The outer skin of a wheelchair's swinging arm, white, the first thing to meet a door frame. One design has to serve both sides, 1,000 a year.

Heights are from the inner face of the arm's casting; u runs from the pivot along the arm, v across.

What it must clear: the pivot's end, 32 mm across its nut and 25 high, with a spring under the nut, 40 across and 18 high; the 4 mm cable that comes out of the pivot and bends over along the arm, up to 31 high at u = 9; two ribs at v = ±25, 8 mm wide, from u = 32 to 389, which are 21 high at u = 35, 26 from u = 90 to 250 and 10 at u = 388; a plate 8 mm thick and ±45 wide (radius 100 at the pivot), which thickens to 14.5 within radius 58 of the pivot. The casting has 4 mm screw holes at (222, ±37) and (383, ±14), entered from the inner side.

Screw heads on the fixed shroud behind lie at radius 108 about the pivot and should stay hidden at any arm angle. Past u = 394 a hand-control housing begins, 27 to 31 high; the joint between the two must be covered. Nothing may stand higher than 50. Sun, rain, knocks.

A white part that stands in the sun calls for ASA. It is injection moulded with a 2.5 mm wall and drafted sides.

Two shapes make it up. A disc of radius 143 about the pivot hides the shroud's screws wherever the arm stands; its underside, 15.5 high, clears the casting's thick root by 1 mm. A rounded ridge, 104 mm wide and 34 high, runs along the arm and clears pivot, ribs and, by 0.5 mm, the cable. They blend with a 12 mm round where they meet, which also spares the wall a sharp inside corner. The shape is symmetrical about the arm's line, so one mould serves both sides.

At the far end the sides are cut away on a slant and only the crest runs on, as a tongue to u = 468. It laps over the control housing and hides the joint.

Four cored bosses stand on the casting's outer face and take tapping screws from the inner side, so none shows. A groove 1 mm wide and 0.5 deep crosses the ridge at radius 160.

The part in CadQuery (millimetres):

```python
"""Arm cover. x is u and y is v; the inner face of the arm's casting lies at z = 276 (ARM_Y), so a height is z less 276."""

import math
import cadquery as cq

SIDES = -1, 1
WALL, DRAFT = 2.5, 1.5  # mouldings
ARM_L = 500
ARM_Y = 276
ARM_BLEND = 12
CORE_T = 8
CORE_Y = ARM_Y + CORE_T
DISC_SECTION = [(0, 294, 0), (113, 294, 14), (129, 303, 13), (141, 297, 8), (143, ARM_Y, 0)]
RIDGE = [(-30, 31, 310, 3), (10, 35, 310, 3), (70, 46, 310, 3), (145, 52, 310, 3), (220, 52, 310, 3), (350, 52, 310, 3), (485, 52, 310, 3)]  # u, half width, crest, fullness
ARM_SEAM_R, ARM_SEAM, ARM_SEAM_Y = 160, (1, 0.5), 290  # width, depth
TONGUE_TIP, TONGUE_R, TONGUE_CUT = 468, 60, [(396, ARM_Y - 1), (ARM_L, ARM_Y - 1), (ARM_L, 301), (444, 301)]
COVER_SCREWS = [(u, s * v) for u, v in ((222, 37), (383, 14)) for s in SIDES]


def slope(angle):
    return math.tan(math.radians(angle))


def outline(corners):
    """A sketch through corners (x, y) or (x, y, radius)."""
    sketch = cq.Sketch().polygon([c[:2] for c in (*corners, corners[0])])
    for x, y, r in (c for c in corners if len(c) > 2 and c[2]):
        sketch = sketch.reset().vertices(cq.selectors.NearestToPointSelector((x, y, 0))).fillet(r)
    return sketch.reset()


def moved_in(path, by):
    """Corners (x, y, radius) of a path, moved to its right by so much."""
    out = []
    for k, (x, y, r) in enumerate(path):
        ways = [(cq.Vector(*path[i + 1][:2]) - cq.Vector(*path[i][:2])).normalized() for i in (k - 1, k) if 0 <= i < len(path) - 1]
        a, b = ways[0], ways[-1]
        shift = (a + b).cross(cq.Vector(0, 0, 1)) * (by / (1 + a.dot(b)))
        out.append((x + shift.x, y + shift.y, r and r + by * math.copysign(1, a.cross(b).z)))
    return out


def bowl(section, inset, below=0):
    """The solid of revolution under a path that runs from the axis to the rim, moved in by inset."""
    path = moved_in(section, inset)
    (r0, z0, _), (r1, z1, _), z = path[-2], path[-1], section[-1][1] - below
    profile = outline([*path[:-1], (r1 + (r1 - r0) * (z - z1) / (z1 - z0), z), (0, z)])
    return cq.Workplane("XZ").placeSketch(profile).revolve(360, (0, 0, 0), (0, 1, 0))


def bosses(part, points, hole, z, body, wall=WALL):
    """Screw bosses that rise from z to a shell's wall and are cored as far; body(inset) is the shell's mass."""
    in_wall, hollow, high = body(wall / 2), body(wall + 0.2), 30
    for at in points:
        boss = cq.Solid.makeCone(1.2 * hole, 1.2 * hole + high * slope(1), high, cq.Vector(*at, z))
        core = cq.Solid.makeCone(hole / 2, hole / 2 - high * slope(0.6), high, cq.Vector(*at, z))
        part = part.union(cq.Workplane(obj=boss).intersect(in_wall))
        part = part.cut(cq.Workplane(obj=core).intersect(hollow))
    return part


def hump(x, half, z0, z1, n):
    """A section across X: a superellipse of fullness n on a flat base, whose sides lean in by twice the draft."""
    lean, turns = 2 * slope(DRAFT) * (z1 - z0), [k * math.pi / 400 for k in range(401)]
    rise = [math.sin(t) ** (2 / n) if 0 < k < 400 else 0 for k, t in enumerate(turns)]
    fine = [cq.Vector(x, (half - lean * r) * math.copysign(abs(math.cos(t)) ** (2 / n), math.cos(t)), z0 + (z1 - z0) * r) for t, r in zip(turns, rise)]
    run = [0]
    for a, b in zip(fine, fine[1:]):
        run.append(run[-1] + (b - a).Length)
    points = [fine[0]]
    for k in range(1, 12):
        s = run[-1] * k / 12
        i = sum(r <= s for r in run) - 1
        points.append(fine[i] + (fine[i + 1] - fine[i]) * ((s - run[i]) / (run[i + 1] - run[i])))
    points.append(fine[-1])
    ways = [cq.Vector(0, -lean, way * (z1 - z0)).normalized() * (run[-1] / 12) for way in (1, -1)]
    arch = cq.Edge.makeSpline(points, tangents=ways, parameters=[float(k) for k in range(13)], scale=False)
    return cq.Wire.assembleEdges([arch, cq.Edge.makeLine(fine[-1], fine[0])])


def even(rows, count):
    """Rows at even steps, on curves that pass through the given ones and never overshoot them."""
    steps = [math.hypot(b[0] - a[0], max(abs(v - u) for u, v in zip(a[1:], b[1:]))) for a, b in zip(rows, rows[1:])]
    rates = [[(v - u) / h for u, v in zip(a, b)] for a, b, h in zip(rows, rows[1:], steps)]
    slopes = [rates[0], *([2 * p * q / (p + q) if p * q > 0 else 0 for p, q in zip(a, b)] for a, b in zip(rates, rates[1:])), rates[-1]]
    out = []
    for i in range(count):
        s, k = i * sum(steps) / (count - 1), 0
        while k < len(steps) - 1 and s > steps[k]:
            s, k = s - steps[k], k + 1
        t, h = s / steps[k], steps[k]
        out.append([(1 + 2 * t) * (1 - t) ** 2 * a + t * (1 - t) ** 2 * h * p + t * t * (3 - 2 * t) * b + t * t * (t - 1) * h * q
                    for a, b, p, q in zip(rows[k], rows[k + 1], slopes[k], slopes[k + 1])])
    return out


def ridge(rows, inset, dome):
    """A smooth solid on the arm's face through rows (u, half width, crest, fullness), moved in by inset. Its first row is the tip of a dome."""
    way, base = math.copysign(1, rows[1][0] - rows[0][0]), ARM_Y - 1 - inset / 2
    (tip, half, crest, n), *rest = [(u, h - inset, z - inset, n) for u, h, z, n in rows]
    nose = [(tip + way * (inset + (dome - inset) * (1 - math.sqrt(1 - f * f))), half * f, base + (crest - base) * f ** 0.7, n)
            for f in (0.12, 0.2, 0.3, 0.4, 0.5, 0.6, 0.7, 0.8, 0.87, 0.93, 0.97, 0.99, 1)]
    rest[-1] = (rest[-1][0] + way * inset, *rest[-1][1:])
    return cq.Workplane(obj=cq.Solid.makeLoft([hump(u, h, base, z, n) for u, h, z, n in even(nose + rest, 36)]))


def arm_body(inset):
    """The disc and the ridge, blended where they meet."""
    disc = bowl(DISC_SECTION, inset, 2 + inset)
    below = cq.Workplane("XY", origin=(0, 0, ARM_Y - inset / 4)).rect(2000, 2000).extrude(-40)
    body = disc.union(ridge(RIDGE, inset, 26)).cut(below).solids().val()
    flank = max((f for f in body.Faces() if f.geomType() == "BSPLINE"), key=lambda f: f.Area())

    def meets_disc(edge):
        middle = edge.positionAt(0.5)
        return middle.z > ARM_Y + 0.5 and disc.val().distance(cq.Vertex.makeVertex(*middle.toTuple())) < 0.01

    return cq.Workplane(obj=body.fillet(ARM_BLEND + inset, [e for e in flank.Edges() if meets_disc(e)]))


outside = arm_body(0)

# across the ridge, where it leaves the disc
seam = (
    cq.Workplane("XY", origin=(0, 0, ARM_SEAM_Y))
    .circle(ARM_SEAM_R + ARM_SEAM[0] / 2)
    .circle(ARM_SEAM_R - ARM_SEAM[0] / 2)
    .extrude(ARM_Y + 40 - ARM_SEAM_Y)
    .cut(outside.translate((0, 0, -ARM_SEAM[1])))
)
part = outside.cut(seam).cut(arm_body(WALL))

# the tongue that laps over the control housing
tongue_at = (TONGUE_TIP - TONGUE_R, 0, ARM_Y - 1)
tongue_end = (
    cq.Workplane("XY", origin=tongue_at)
    .rect(100, 2 * TONGUE_R - 2, centered=(False, True))
    .extrude(40)
    .cut(cq.Workplane("XY", origin=tongue_at).circle(TONGUE_R).extrude(40))
)
part = part.cut(tongue_end)
part = part.cut(cq.Workplane("XZ").polyline(TONGUE_CUT).close().extrude(60, both=True))
part = bosses(part, COVER_SCREWS, 2.9, CORE_Y, arm_body)

result = part
```
